- Closes the free end of an air conditioner's cross-flow rotor and carries the steel pin on which that end turns.
- Datum: inner face of the duct's end wall; distances run into the duct, in mm.
- The last rotor wheel has 35 blades between radii 35.7 and 47. Their tips end at 8.2, and the disc is joined to them.
- Pin: 6 in diameter, 24 long. It runs in a plain bush, 6.1 in bore at its inner end, that reaches from within the wall to 12.5.
- The bush sits in a rubber mount 22.5 across, which reaches 11. A bead on the mount, up to 23.6 across, takes up the first 3.
- The duct's nearest wall is at radius 52.
- Load: half the rotor's weight, about 3 N, at 1,300 rpm.
- Yearly need: 300,000.

The bearing reaches 12.5 mm into the duct, deeper than the blade tips at 8.2, so a flat disc would hit it. The disc therefore has a cup, 30 mm across and 10 mm deep, that takes the bearing in. It leaves 3.9 mm round the rubber mount and 3.5 mm in front of the bush.

The pin stands in the cup's floor. It is held over 10 mm by a sleeve behind the floor, with a closed end, and stands 14 mm clear. About 10 mm of that runs in the bush, centred some 9 mm from the floor, so the pin hardly bends.

SAN is moulded round the pin, which keeps it square to the disc, and it welds to the blades by ultrasound. The disc is 3 mm thick and 97 mm across, 3.5 mm clear of the duct. A groove 0.8 mm deep in its back takes the blade tips and centres the disc for welding.

CAD program (CadQuery, mm):

```python
"""End disc. Z = 0 is the back of its ring, 9 mm into the duct from the end wall's inner face; +Z points toward that wall."""

import cadquery as cq

WALL = 2.5
ROTOR_R = 48
BLADE_IN = 36.5
BLADE_OUT = 46.3
RING_T = 3
RING_SEAT = 0.8
JOURNAL_D = 6
JOURNAL_L = 24
JOURNAL_OUT = 4
CUP = (30, 10)

r, deep = CUP[0] / 2, CUP[1]
foot = RING_T + JOURNAL_OUT - JOURNAL_L
floor = RING_T - deep
a, b = BLADE_IN - 0.8, BLADE_OUT + 0.7

cup = [
    (r + 0.3, RING_T),
    (r, floor),
    (JOURNAL_D / 2, floor),
    (JOURNAL_D / 2, foot),
    (0, foot),
    (0, foot - WALL),
    (5.5, foot - WALL),
    (5.7, floor - WALL),
    (r + WALL, floor - WALL),
    (r + WALL + 0.3, 0),
]

# A ring whose back is grooved for the blade tips of the last wheel.
ring = [
    (a, 0),
    (a, RING_SEAT),
    (b, RING_SEAT),
    (b, 0),
    (ROTOR_R + 0.5, 0),
    (ROTOR_R + 0.5, RING_T),
]

disc = (
    cq.Workplane("XZ")
    .polyline(cup + ring)
    .close()
    .revolve(360, (0, 0, 0), (0, 1, 0))
)

result = disc
```
